Two uprights form the column of a small press that pushes 96 pipette tips onto their nozzles. One part must serve left and right.

Datum: foot, middle of the width, face that carries the rail; y rearward, z up.

- Sill below, 20 mm wide: M6 screws come up at y = 15 and 47; a 4 mm dowel stands 5 mm proud at y = 31.
- Bridge on top, at z = 286: M6 screws at the same y.
- Rail on the front: 12 mm wide, from z = 90 to 285, M3 screws every 25 mm from z = 100 to 275. It needs a straight side location. Its blocks run 3 mm in front of the face.
- Cross ties meet one side at x = 8 or -8, with M4 threads at y = 6, z = 12.5, 36.5, 112.5 and 136.5.
- Room behind: to y = 64.

Load on each: 480 N upward, acting at y = -105, with the lower rail block at z = 135. Tilt there should stay below 0.001 rad. Yearly need: 600.

Tilt decides this part, since it would seat one row of tips deeper than another. The moment about the middle of a 55 mm deep section is 480 N x 132.5 mm = 63,600 N mm. With 16 x 55 mm of aluminium the tilt at the lower block is 63,600 x 135 / (69,000 x 221,800) = 0.0006 rad. A depth of 40 mm would give over 0.001.

The 16 mm width puts both sides 8 mm from the middle, so the same part takes ties on either side.

It is milled from 6061-T6 and anodised. A shoulder 2 mm wide and 1.5 mm high runs up the front face. The rail is pushed against it, and the blocks pass 1.5 mm clear.

Both ends have M6 threads 17 mm deep. A 4.02 mm hole in the foot fits the dowel. The tie screws pass through 4.5 mm holes.

The part in FreeCAD (millimetres):

```python
"""Upright."""

import FreeCAD as App
import Part
from FreeCAD import Vector

UP = Vector(0, 0, 1)
DOWN = Vector(0, 0, -1)
RIGHT = Vector(1, 0, 0)
FRONT = Vector(0, -1, 0)
THREAD_PITCH = {2.5: 0.45, 3: 0.5, 4: 0.7, 5: 0.8, 6: 1, 8: 1, 16: 1}  # M8 and M16 are fine
CLEARANCE = {2.5: 2.7, 3: 3.4, 4: 4.5, 5: 5.5, 6: 6.6}
DOWEL_HOLE = 4.02
DOWEL_DEPTH = 7
FOOT_H = 18
BASE_T = 12
BASE_TOP = FOOT_H + BASE_T
PLINTH_H = 36
SPIGOT_H = 2
SILL_H = PLINTH_H - SPIGOT_H
SILL_TOP = BASE_TOP + SILL_H
UPRIGHT_T = 16
UPRIGHT_D = 55
UPRIGHT_H = 286
UPRIGHT_BOLTS, UPRIGHT_DOWEL = (15, 47), 31
TIE_T = 12
TIE_H = 40
TIE_BOLTS = (-12, 12)
RAIL_Z = 154
RAIL_W = 12
RAIL_HOLES = range(10, 195, 25)
RAIL_SHOULDER = 1.5
LIFT_DOWN = 86.5
BRACKET_Z = 295
TIE_Z = [BRACKET_Z - LIFT_DOWN - TIE_H / 2 - drop for drop in (0, 100)]


def drilled(shape, way, points, d, depth):
    return shape.cut([Part.makeCylinder(d / 2, depth, Vector(*point), way * -1) for point in points])


def tapped(shape, way, points, d, depth):
    """Blind threads, drilled two pitches deeper."""
    shape = drilled(shape, way, points, d, depth)
    return drilled(shape, way, points, d - THREAD_PITCH[d], depth + 2 * THREAD_PITCH[d])


upright = Part.makeBox(UPRIGHT_T, UPRIGHT_D, UPRIGHT_H, Vector(-UPRIGHT_T / 2, 0, 0))
shoulder = Part.makeBox((UPRIGHT_T - RAIL_W) / 2, RAIL_SHOULDER, UPRIGHT_H, Vector(RAIL_W / 2, -RAIL_SHOULDER, 0))
upright = upright.fuse(shoulder).removeSplitter()
upright = drilled(upright, DOWN, [(0, UPRIGHT_DOWEL, 0)], DOWEL_HOLE, DOWEL_DEPTH)
upright = tapped(upright, DOWN, [(0, y, 0) for y in UPRIGHT_BOLTS], 6, 17)
upright = tapped(upright, UP, [(0, y, UPRIGHT_H) for y in UPRIGHT_BOLTS], 6, 17)
upright = tapped(upright, FRONT, [(0, 0, RAIL_Z - SILL_TOP + h) for h in RAIL_HOLES], 3, 8)
tie_holes = [(UPRIGHT_T / 2, TIE_T / 2, z - SILL_TOP + h) for z in TIE_Z for h in TIE_BOLTS]
upright = drilled(upright, RIGHT, tie_holes, CLEARANCE[4], UPRIGHT_T)

result = upright
Part.show(result)
```
